Down the middle of a 400-a-year tongue drum, something must tie the narrow uncut rib of the top to the bottom panel, 105 mm below it, so that neither rings beside the notes, and carry a 250 N hand pressed on the rib. From the middle of the bottom edge, x lengthwise, root blocks have their faces at x = ±159 mm, with vertical grooves 15.2 mm wide and 5 mm deep in which it is glued; the rib above is 15.5 mm wide but only 13 mm between the slit ends at x = ±151 to ±159, and no glue may enter the slits. The bottom comes off for tuning and is held by 3 mm screws that enter 18 mm deep at x = ±45 and ±135.

A plain maple board does this: 327.8 mm long, 15 mm thick and 105 mm high. The length leaves 0.1 mm at each groove bottom for glue, and the thickness leaves as much on each side.

At full thickness the top edge would be wider than the rib where the slits end, 15 against 13 mm. Both upper edges therefore have a 2 mm bevel. The glued face is then 11 mm wide, 1 mm inside the rib on each side at its narrowest, and the bevels catch what squeezes out.

Four 2.1 mm pilots, 20 mm deep, take the bottom's screws with 2 mm to spare. Pressed by 250 N, 11 mm of width over this length hardly feels it. The board is planed, sawn to length, bevelled, and drilled in a jig.

The model, in CadQuery:

```python
"""Divider."""

import cadquery as cq

WALL_H = 105
GLUE_LINE, GLUE_TRAP = 0.1, 2  # a bevel on each edge beside a slit takes the squeezed-out glue
ROOT_X = 159
DIVIDER_T, GROOVE_DEPTH = 15, 5
DIVIDER_L = 2 * (ROOT_X + GROOVE_DEPTH - GLUE_LINE)
PILOT_D, PILOT_DEPTH = 2.1, 20
SIDE_SCREW_X = (-135, -45, 45, 135)

result = (
    cq.Workplane("XY")
    .box(DIVIDER_L, DIVIDER_T, WALL_H, centered=(True, True, False))
    .faces(">Z")
    .edges("|X")
    .chamfer(GLUE_TRAP)
    .cut(
        cq.Workplane("XY")
        .pushPoints([(x, 0) for x in SIDE_SCREW_X])
        .circle(PILOT_D / 2)
        .extrude(PILOT_DEPTH)
    )
)
```
